The lever that shifts a chopper's knife bank is at the right, but the bank must move equally at both ends. This cross member carries the turning effort over to the left.

From the machine's middle: it turns in 25.8 mm holes in plates at 629 to 634 mm each side. Outside them, at 635 to 663 mm, sits a hub with a 25.3 mm bore and a 6 mm cross hole at mid-length. Each hub carries a 120 mm crank. The parts on it end at 669.4 mm on the left and 689.3 mm on the right; it should support them fully and stand out no more than 5 mm.

A hand may put 200 N on the lever at 262 mm, which is 52 Nm, and half of it goes to the left crank. That crank may lag by 3 mm at most. It moves a few times a day, in dust and rain. We build 120 machines a year, with one in each.

Stiffness in twist is the question, and a tube gives it for the least weight: 25 x 3 mm weighs 2.2 kg at this length, a solid bar 5.3 kg. Mild steel S235 is enough. It is sawn, cross drilled and painted, with the fits masked.

With 26 Nm over the 1,298 mm between hubs, the twist is 26,000 x 1,298 / (80,000 x 25,550) = 0.0165 rad. The left crank lags by 2 mm. Even the full 52 Nm gives only 25 MPa.

The outside diameter leaves 0.8 mm in the plates' holes, so a little dirt or misalignment does not bind it.

The 6 mm cross holes are 649 mm either side of the middle and parallel, so both hubs are pinned at the same angle. At 52 Nm a pin presses on the 3 mm wall with about 131 MPa.

The tube runs from 672 mm left to 692 mm right, just under 3 mm past the last part at each end.

The part in OpenSCAD (millimetres):

```openscad
// Pivot tube.

$fn = 96;

WALL = 634;  // middle to the outer face of the plate at each side
PIVOT_D = 25;
PIVOT_WALL = 3;
PIVOT_ENDS = [-672, 692];
CRANK_HUB_L = 28;
CROSS_PIN = 6;
CRANK_HUB_AT = WALL + 1;
HUB_PIN_AT = CRANK_HUB_AT + CRANK_HUB_L / 2;
d = PIVOT_D;
ends = PIVOT_ENDS;
holes = [-HUB_PIN_AT, HUB_PIN_AT];
hole_d = CROSS_PIN;
bore = PIVOT_D - 2 * PIVOT_WALL;

module bar() {
    translate([0, 0, ends[0]])
        linear_extrude(height = ends[1] - ends[0])
            difference() {
                circle(d = d);
                circle(d = bore);
            }
}

module pins() {
    for (z = holes)
        translate([0, 0, z])
            rotate([0, 90, 0])
                cylinder(d = hole_d, h = 2 * d, center = true);
}

difference() {
    bar();
    pins();
}
```
